We need the piece in the nose of a mobile gait trainer that carries the front battery and two anti-tip castors. Thirty a year.

Datum: the machine's centre plane, the drive axle and the floor.
- Two upright steel frame plates, 8 mm thick, have their inner faces 101 mm either side of centre. They can be notched to suit, and everything here is welded.
- The castors have M12 stems, 24 mm long, at 135 mm either side and 164 mm ahead of the axle. They are 90 mm high, swivel with a trail of 22 mm, and must hang 18 mm clear of the floor.
- The battery tray, about 200 × 135 mm, is centred 157 mm ahead of the axle.
- Two M6 hold-down rods stand 119 mm either side, 135 mm ahead of the axle.

The battery weighs 10.3 kg. In a tip, one castor may take 800 N.

The castors stand outside the frame plates and the battery between them, so one flat plate runs through both uprights and carries all three. It is laser-cut from 6 mm mild steel, 304 × 136 mm, and welded in. Its underside lies 108 mm above the floor: 90 of castor plus 18 of clearance.

A castor's 800 N acts at its wheel, which can swivel out to 26 + 22 = 48 mm outside the upright's face. At that face the plate is at its full 136 mm: 38.4 N m / 816 mm³ = 47 MPa, so 6 mm is ample. It also leaves 18 mm of the stem for a locknut.

Beyond the uprights the corners are cut away, and two ears remain round the 13 mm castor holes. The rods screw straight into the plate, where 6 mm gives six turns of M6 thread. The castor holes are finished after welding, so that heat doesn't shift them.

The model, in CadQuery:

```python
"""Shelf. Carries the front castors and the front battery.

x = 0 is the machine's centre plane; y points to the rear, from 42 mm ahead of the drive axle; z = 0 is the underside, 108 mm above the floor.
"""

import cadquery as cq

BASE_Z = 70
BASE_T = 6
FLOOR = BASE_Z + BASE_T
SHELF_Z, SHELF_Y, SHELF_U = 108, (-188, -52), 152
FRONT_CASTOR = (135, -122)
BATTERIES = [(-115, SHELF_Z + BASE_T), (20, FLOOR)]
CLAMP_U = 119
FRONT_CLAMP = 22
CLEAR = {3: 3.4, 4: 4.5, 5: 5.5, 6: 6.6, 8: 9, 10: 11, 12: 13}
SIDES = {-1: "right", 1: "left"}

half = [(112, SHELF_Y[0]), (SHELF_U, -150), (SHELF_U, -95), (112, SHELF_Y[1])]
shelf = (
    cq.Workplane("XY")
    .polyline(half + [(-x, y) for x, y in half[::-1]])
    .close()
    .extrude(BASE_T)
    .edges("|Z and (<Y or >Y)")
    .fillet(5)
    .edges("|Z and (<X or >X)")
    .fillet(15)
    .faces(">Z")
    .workplane(origin=(0, 0, 0))
    .pushPoints([(s * FRONT_CASTOR[0], FRONT_CASTOR[1]) for s in SIDES])
    .hole(CLEAR[12])
    .pushPoints([(s * CLAMP_U, BATTERIES[0][0] + FRONT_CLAMP) for s in SIDES])
    .hole(6)
)

result = shelf
```
